Design the driven pulley on a wafer aligner's spindle. It turns at a third of the speed of the motor's 20-tooth pulley, which has flanges that keep the belt in place. The belt has round teeth at 3 mm pitch and is 6 mm wide. Torque at the spindle peaks at 1 N m.

The spindle hangs down, 10 mm in diameter. Measured downward from the lower face of its lower bearing: a flat, 4.5 mm from the axis, is centred at 4 mm; the belt's middle runs at 12 mm; an earthing brush rubs on the spindle from 17 mm. The pulley also holds the bearing's inner ring, 12.9 mm across, and mustn't touch the outer one. It has to come off with a key from the side. Twenty a year, in a cleanroom.

Three times 20 gives 60 teeth, a pitch diameter of 57.3 mm and 56.5 mm over the tips. The blank is turned from 6061 aluminium, then held by its hub while the teeth are cut. Anodising slows their wear.

The rim is 8 mm wide, leaving the 6 mm belt 1 mm each side. It has no flanges, because the motor's pulley guides the belt. It ends 16 mm below the bearing, just above the brush.

A 22 mm hub rises 7 mm above the rim. There an M3 set screw bears on the spindle's flat, and a key reaches it over the teeth.

On top of the hub a collar, 1 mm high and 12.5 mm in diameter, presses on the inner ring alone.

The model, in CadQuery:

```python
"""Chuck pulley. z points up; the lower face of the spindle's lower bearing lies at z = -HOUSING_L."""

import math
import cadquery as cq

WHEEL_TEETH = 60
CHUCK_BEARING = (10, 19, 5)
HOUSING_L = 44
CHUCK_BELT_DROP = 56
CHUCK_PULLEY_W = 8
HTD = {3: (0.38, 0.8, 2), 5: (0.57, 1.17, 3.2)}  # by pitch: land under the pitch line, back over it, groove diameter
GROOVE_SUNK = {3: 0.25, 5: 0.55}  # by pitch: the groove's centre under the tips


def disc(d, z0, z1):
    return cq.Workplane("XY", origin=(0, 0, z0)).circle(d / 2).extrude(z1 - z0)


def pitch_d(teeth, pitch):
    return teeth * pitch / math.pi


def toothed(teeth, pitch, z0, z1):
    """The rim of an HTD pulley."""
    land, _, groove = HTD[pitch]
    tip = pitch_d(teeth, pitch) / 2 - land
    grooves = (
        cq.Workplane("XY", origin=(0, 0, z0))
        .polarArray(tip - GROOVE_SUNK[pitch], 0, 360, teeth)
        .circle(groove / 2)
        .extrude(z1 - z0)
    )
    return disc(2 * tip, z0, z1).cut(grooves)


CHUCK_SET_SCREW = (CHUCK_BEARING[0] / 2 - 0.5, 0, -HOUSING_L - 4)

low = -CHUCK_BELT_DROP - CHUCK_PULLEY_W / 2
set_screw_hole = (
    cq.Workplane("YZ", origin=CHUCK_SET_SCREW)
    .workplane(offset=7)
    .circle(3 / 2)
    .extrude(-8)
)
result = (
    toothed(WHEEL_TEETH, 3, low, low + CHUCK_PULLEY_W)
    .union(disc(22, low, -HOUSING_L - 1))
    .union(disc(12.5, low, -HOUSING_L))
    .cut(disc(CHUCK_BEARING[0], low, 0))
    .cut(set_screw_hole)
)
```
